A spring-loaded steel pin holds a vacuum lifter down on its suction plate. This part carries the pin. Datum: x outward along the pin from the front at the deck, z up from the deck.
- Pin axis at z = 15.5: 6 mm nose, 7.5 mm collar, 7.4 mm spring. The collar's front moves from x = 5 to 14.
- 270 N upward on the nose, 10 mm in front.
- Tail bush from x = 30.6 to 34.6, pressed in at 9.08 mm; a key plate from below, 11.4 mm wide, 1.4 thick, 18 high, at x = 31.7.
- Button at x = 13: cap 16 x 9 mm, top at z = 27, travel 2.5 mm; its web is 2 x 11.2 mm.
- A 25 mm pull ring through the tail, at x = 37 to 46.
- M4 pan screws at x = 8.6 and 28.6, y = ±15.
- Deck rings, 2 mm high: 9.6 mm at x = 13, 8.1 mm at x = 25.
- 12,000 a year, outdoors.

The front wall does the work. With the pin prying on its tail bush, the wall takes up to about 425 N. I make the nose's bore about 4.4 mm long at its top, where the pin bears, so the mean pressure is 425 / (6 x 4.4) = 16 MPa, which PA6-GF30 bears.

It is injection moulded and open below, with a side core at each end of the pin's bore. Behind, a 9 mm bore lets collar and spring through and then grips the bush, so the housing needs no split or lid. Button and key plate enter from below, and the chamber fits over the deck's rings.

When the pin shoots, the ring's hole comes 7 mm inside the housing's back foot. A 13 mm recess with a flared lip lets the ring ride up instead of jamming. The outside is a gable with 2.4 mm walls, rising into a turret round the button. The screw heads sit in 8.4 mm wells on 3 mm floors.

The part in CadQuery (millimetres):

```python
"""Latch housing."""

import math
import cadquery as cq

DRAFT = 1  # moulded walls
GUIDE_DRAFT = 0.6  # moulded faces that guide or seat
PLAY = 0.2  # a side, between moulded pieces
LEAD_IN = 0.4
GATE_ROOM = 0.7  # free before a gate, whose vestige stands 0.5 at most
HOUSING_LENGTH, HOUSING_WIDTH, HOUSING_FOOT = 44, 42, 3.6
HOUSING_APEX, RIDGE_R, FOOT_R, FRONT_EDGE_R, BACK_EDGE_R = 24.6, 6.5, 3.5, 1.2, 3
FRONT_LEAN, BACK_LEAN, BACK_R = 1, 30, 46
HOUSING_WALL, FRONT_WALL = 2.4, 3
AXIS_Z = 15.5
TURRET_LENGTH, TURRET_WIDTH, TURRET_TOP, TURRET_DRAFT = 22.2, 15, 23.5, 7
TURRET_R, TURRET_ROOT_R = 1, 0.8
RECESS_D, RECESS_X, RECESS_R = 13, 34.6, 1.2
LIP_X, LIP_FLARE, LIP_R = 39, 30, 4  # the recess's flared lip, over which the pull ring rides
SCREW_X, SCREW_PITCH_X, SCREW_PITCH_Y = 18.6, 20, 30
SCREW_WELL_D = 8.4
SCREW_FLOOR, SCREW_HOLE_D, SCREW_BOSS_D = 3, 4.5, 12
CHAMBER_FRONT, CHAMBER_BACK, CHAMBER_WIDTH, CHAMBER_ROOF_R = 5, 36.2, 9.9, 4.65
BARREL_WIDTH, BARREL_ROOF_R = 8.4, 3.95  # the chamber's narrower part, round the pin's collar and spring
BACK_BORE_D = 9  # passes the pin's collar and spring, and seats the guide bush
NOSE_D = 6
PIN_PLAY = 0.2  # on the diameter
STROKE = 9
CATCH_X = CHAMBER_FRONT + STROKE  # the collar's front face when the pin is caught
BUSH_LENGTH = 4
BUSH_FLANGE = 1.1
BUSH_NECK = 1.6
SPRING_SEAT = RECESS_X - BUSH_LENGTH
GUIDE_X, GUIDE_THICK, GUIDE_WIDTH, GUIDE_TOP, GUIDE_CHAMFER = SPRING_SEAT + BUSH_FLANGE, BUSH_NECK - PLAY, 11.4, 18, 1.6
BUTTON_X = 13
BUTTON_LENGTH = 16
BUTTON_WIDTH = 9
BUTTON_SKIRT = 5
WEB_THICK = 2
WEB_WIDTH = 11.2
WEB_BOSS_D = 16  # the housing's wall round the web's slot
WEB_X = CATCH_X - WEB_THICK / 2
LATCH_SCREWS = [(SCREW_X + i * SCREW_PITCH_X / 2, j * SCREW_PITCH_Y / 2) for i in (-1, 1) for j in (-1, 1)]


def tan(degrees):
    return math.tan(math.radians(degrees))


def outline(*points):
    return cq.Sketch().polygon([*points, points[0]])


def gable(wall):
    """The housing's outer shape, or with a wall the room inside it."""
    half, back = HOUSING_WIDTH / 2 - wall, BACK_R - wall
    foot, lean = HOUSING_FOOT - wall * tan(22.5), HOUSING_FOOT * tan(2 * DRAFT)
    centre = HOUSING_LENGTH - BACK_R
    section = outline((-half, 0), (half, 0), (half - lean, foot), (0, HOUSING_APEX - wall * math.sqrt(2)), (lean - half, foot))
    section = section.vertices(">Y").fillet(RIDGE_R - wall).reset()
    slope = outline((0, 0), (back, 0), (back - lean, foot), (back - lean - HOUSING_APEX * tan(BACK_LEAN), foot + HOUSING_APEX), (0, foot + HOUSING_APEX))
    if not wall:
        section = section.vertices(">>Y[1]").fillet(FOOT_R).reset()
        slope = slope.vertices(">>Y[1]").fillet(FOOT_R).reset()

    front, front_lean = (FRONT_WALL, DRAFT) if wall else (0, FRONT_LEAN)
    run = HOUSING_APEX * tan(front_lean)
    behind_front = (
        cq.Workplane("XZ")
        .polyline([(front - run, -HOUSING_APEX), (2 * HOUSING_LENGTH, -HOUSING_APEX), (2 * HOUSING_LENGTH, HOUSING_APEX), (front + run, HOUSING_APEX)])
        .close()
        .extrude(HOUSING_WIDTH, both=True)
    )
    rounded_back = cq.Workplane("XZ", origin=(centre, 0, 0)).placeSketch(slope).revolve(360, (0, 0, 0), (0, 1, 0))
    return (
        cq.Workplane("YZ", origin=(-1, 0, 0))
        .placeSketch(section)
        .extrude(HOUSING_LENGTH + 2)
        .intersect(rounded_back)
        .intersect(behind_front)
    )


def housing_hollow():
    """What is cored out of the housing, round the pin's chamber and the screw bosses."""
    walls = (
        cq.Sketch()
        .push([(CHAMBER_BACK / 2, 0)])
        .rect(CHAMBER_BACK, CHAMBER_WIDTH + 2 * HOUSING_WALL)
        .reset()
        .push([(WEB_X, 0)])
        .circle(WEB_BOSS_D / 2)
        .reset()
        .push(LATCH_SCREWS)
        .circle(SCREW_BOSS_D / 2)
        .reset()
        .clean()
    )
    # The walls are widest at the top
    cores = (
        cq.Workplane("XY")
        .placeSketch(walls)
        .extrude(HOUSING_APEX, taper=GUIDE_DRAFT)
        .mirror("XY")
        .translate((0, 0, HOUSING_APEX))
    )
    recess_wall = (
        cq.Workplane("YZ", origin=(RECESS_X - HOUSING_WALL, 0, AXIS_Z))
        .circle(RECESS_D / 2 + HOUSING_WALL)
        .extrude(HOUSING_LENGTH)
    )
    return gable(HOUSING_WALL).cut(cores).cut(recess_wall)


def drafted_block(x, length, width, height):
    return cq.Workplane("XY", origin=(x, 0, 0)).rect(length, width).extrude(height, taper=GUIDE_DRAFT)


def vault(front, back, width, roof_r):
    """A drafted room with a round roof over the pin's axis, where it runs from front to back."""
    return (
        drafted_block((front + back) / 2, back - front + 2 * AXIS_Z * tan(GUIDE_DRAFT), width, AXIS_Z + roof_r)
        .edges("|X and >Z")
        .fillet(roof_r)
    )


def housing_recess():
    """The bore for the guide bush and the recess round the pin's tail, along x."""
    bore, radius, lip = BACK_BORE_D / 2, RECESS_D / 2, RECESS_D / 2 + (LIP_X - RECESS_X) * tan(DRAFT)
    profile = (
        outline((GUIDE_X, 0), (HOUSING_LENGTH, 0), (HOUSING_LENGTH, lip + (HOUSING_LENGTH - LIP_X) * tan(LIP_FLARE)), (LIP_X, lip), (RECESS_X, radius),
                (RECESS_X, bore + LEAD_IN), (RECESS_X - LEAD_IN, bore), (GUIDE_X, bore))
        .vertices(cq.selectors.NearestToPointSelector((RECESS_X, radius, 0)))
        .fillet(RECESS_R)
        .reset()
        .vertices(cq.selectors.NearestToPointSelector((LIP_X, lip, 0)))
        .fillet(LIP_R)
        .reset()
    )
    return cq.Workplane("XY", origin=(0, 0, AXIS_Z)).placeSketch(profile).revolve(360, (0, 0, 0), (1, 0, 0))


def housing_chamber():
    """The pin's chamber, open below, with a shoulder for the guide bush and a slot for the button's web."""
    lean = AXIS_Z * tan(GUIDE_DRAFT)
    button_room = (
        cq.Workplane("XY", origin=(BUTTON_X, 0, 0))
        .slot2D(BUTTON_LENGTH + CHAMBER_WIDTH - BUTTON_WIDTH, CHAMBER_WIDTH)
        .extrude(TURRET_TOP, taper=GUIDE_DRAFT)
    )
    web_length = WEB_THICK + 2 * (PLAY + lean)
    chamber = (
        vault(CHAMBER_FRONT, GUIDE_X, BARREL_WIDTH, BARREL_ROOF_R)
        .union(vault(SPRING_SEAT - PLAY / 2, GUIDE_X + GUIDE_THICK, CHAMBER_WIDTH, CHAMBER_ROOF_R))
        .union(button_room)
        .union(drafted_block(WEB_X, web_length, WEB_WIDTH + 2 * (PLAY + lean), AXIS_Z + BUTTON_SKIRT + 2 * PLAY))
    )

    # The web is guided above the pin's axis; below it the slot is deeper, and clears the gate whichever way round the button goes in
    return chamber.union(drafted_block(WEB_X, web_length, WEB_WIDTH + 2 * (GATE_ROOM + lean), AXIS_Z + GATE_ROOM))


def guide_slot():
    """The slot for the guide plate."""
    lean, top_lean = AXIS_Z * tan(GUIDE_DRAFT), GUIDE_TOP * tan(GUIDE_DRAFT)
    return (
        drafted_block(GUIDE_X + GUIDE_THICK / 2 - PLAY / 2 - top_lean + lean, GUIDE_THICK + PLAY + 2 * top_lean, GUIDE_WIDTH + PLAY + 2 * lean, GUIDE_TOP + PLAY)
        .edges("|X and >Z")
        .chamfer(GUIDE_CHAMFER)
    )


def between_back_and_flanks(edge):
    """Whether an edge of the gable climbs along the side of its rounded back."""
    box = edge.BoundingBox()
    return edge.Center().x > HOUSING_LENGTH / 2 and min(box.ylen, box.zlen) > 0.01


housing = gable(0)
housing = housing.edges().filter(between_back_and_flanks).fillet(BACK_EDGE_R)
housing = housing.faces("<X").edges("not <Z").fillet(FRONT_EDGE_R)

# Turret round the button
turret = (
    cq.Workplane("XY", origin=(BUTTON_X, 0, AXIS_Z))
    .slot2D(TURRET_LENGTH, TURRET_WIDTH)
    .extrude(TURRET_TOP - AXIS_Z, taper=TURRET_DRAFT)
)
turret_root = cq.selectors.BoxSelector(
    (BUTTON_X - TURRET_LENGTH / 2, -TURRET_WIDTH / 2, AXIS_Z),
    (BUTTON_X + TURRET_LENGTH / 2, TURRET_WIDTH / 2, TURRET_TOP - TURRET_R),
    boundingbox=True,
)
housing = housing.union(turret)
housing = housing.edges(turret_root).fillet(TURRET_ROOT_R)
housing = housing.faces(">Z").edges().fillet(TURRET_R)

housing = housing.cut(housing_hollow()).cut(housing_chamber()).cut(guide_slot())

# Screw wells
for x, y in LATCH_SCREWS:
    housing = housing.cut(
        cq.Solid.makeCone(SCREW_WELL_D / 2, SCREW_WELL_D / 2 + AXIS_Z * tan(GUIDE_DRAFT), AXIS_Z, cq.Vector(x, y, SCREW_FLOOR))
    )
housing = housing.cut(cq.Workplane("XY").pushPoints(LATCH_SCREWS).circle(SCREW_HOLE_D / 2).extrude(SCREW_FLOOR))

# Bore for the pin's nose; opening and recess for its tail
nose_bore = cq.Workplane("YZ", origin=(0, 0, AXIS_Z)).circle((NOSE_D + PIN_PLAY) / 2).extrude(CHAMBER_FRONT + 1)
housing = housing.cut(nose_bore).cut(housing_recess())

result = housing
```
